Design the piece by which fingers pull up a foam hatch, and which holds that hatch shut.

Below it stands a split spring collar with a 3.4 mm bore, whose lips close to 2.6 mm. Take the lips' lower edge as z = 0 and the collar's axis as centre. The lips are 0.3 mm high, and the collar's top is at z 1.2. The hatch's outer face is at z 14.8. Its front edge lies 6.6 mm ahead of the axis, and the piece must slide into the foam from there.

It has to hold against 5 N and then let go to a firmer pull, hundreds of times. Fingertips need about 4 mm to grip above the hatch. The foam around it crushes under point loads. Volume is 50,000 a year.

A ball of 3.2 mm fits the collar's bore and must spread the lips by 0.3 mm a side to get out. Its neck is 2.2 mm thick and passes the lips with 0.2 mm to spare all round.

The fin is 1.4 mm thick, 7 mm long and stands 4.4 mm above the hatch. Its middle is 3 mm behind the ball, so even if the neck took all the bending, 5 N × 3 mm on a 2.2 mm round gives 14 MPa. PA6 carries that and takes the repeated snapping. A 0.8 mm fillet eases the neck's root.

Between fin and ball, a plate of 6 × 13 × 1.1 mm bears on the foam: even the full 5 N over about 56 mm² is only 0.09 MPa. That bearing only lifts the hatch, because the plate's recess is open below. To hold the hatch down, the plate's upper face is glued to the primed foam with contact cement, which then carries the same 0.09 MPa in tension. Fin, neck and ball share one middle plane, so a plain two-part injection mould opens there without slides.

The part in build123d (millimetres):

```python
"""Hatch latch. z = 0 is the plate's underside, 2.2 mm above the lips' lower edge; y runs aft from the collar's axis.
SEAT_Z, LATCH_Z and GRIP_TOP are heights over a level 15.8 mm below that edge."""

import math
from functools import cache
from build123d import *

SEAT_Z = 9
WALL = 1.1
BALL_D = 3.2
NECK_D = 2.2
NECK_ROOT_R = 0.8
COLLAR_HEIGHT = 8
BARB = 0.3
GRIP_THICK, GRIP_Y, GRIP_TOP = 1.4, (-0.5, 6.5), 35
LATCH_PLATE, LATCH_Z = (6, 13), 18
LIP_R = BALL_D / 2 - BARB
LIP_Z = COLLAR_HEIGHT - 1.2
BALL_Z = SEAT_Z + LIP_Z - math.sqrt((BALL_D / 2) ** 2 - LIP_R ** 2)


@cache
def make_hatch_latch():
    """A grip that stands through the hatch, a plate under it, and a ball stud."""
    with BuildPart() as latch:
        Box(*LATCH_PLATE, WALL, align=(Align.CENTER, Align.CENTER, Align.MIN))
        with BuildSketch(Plane.YZ) as grip:
            with Locations((GRIP_Y[0], WALL)):
                Rectangle(GRIP_Y[1] - GRIP_Y[0], GRIP_TOP - LATCH_Z - WALL, align=Align.MIN)
            fillet(grip.vertices().group_by(Axis.Y)[-1], 1.5)
        extrude(amount=GRIP_THICK / 2, both=True)
        Cylinder(NECK_D / 2, LATCH_Z - BALL_Z, align=(Align.CENTER, Align.CENTER, Align.MAX))
        fillet(latch.edges().filter_by(GeomType.CIRCLE).group_by(Axis.Z)[1], NECK_ROOT_R)
        with Locations((0, 0, BALL_Z - LATCH_Z)):
            Sphere(BALL_D / 2)
    return latch.part


result = make_hatch_latch()
```
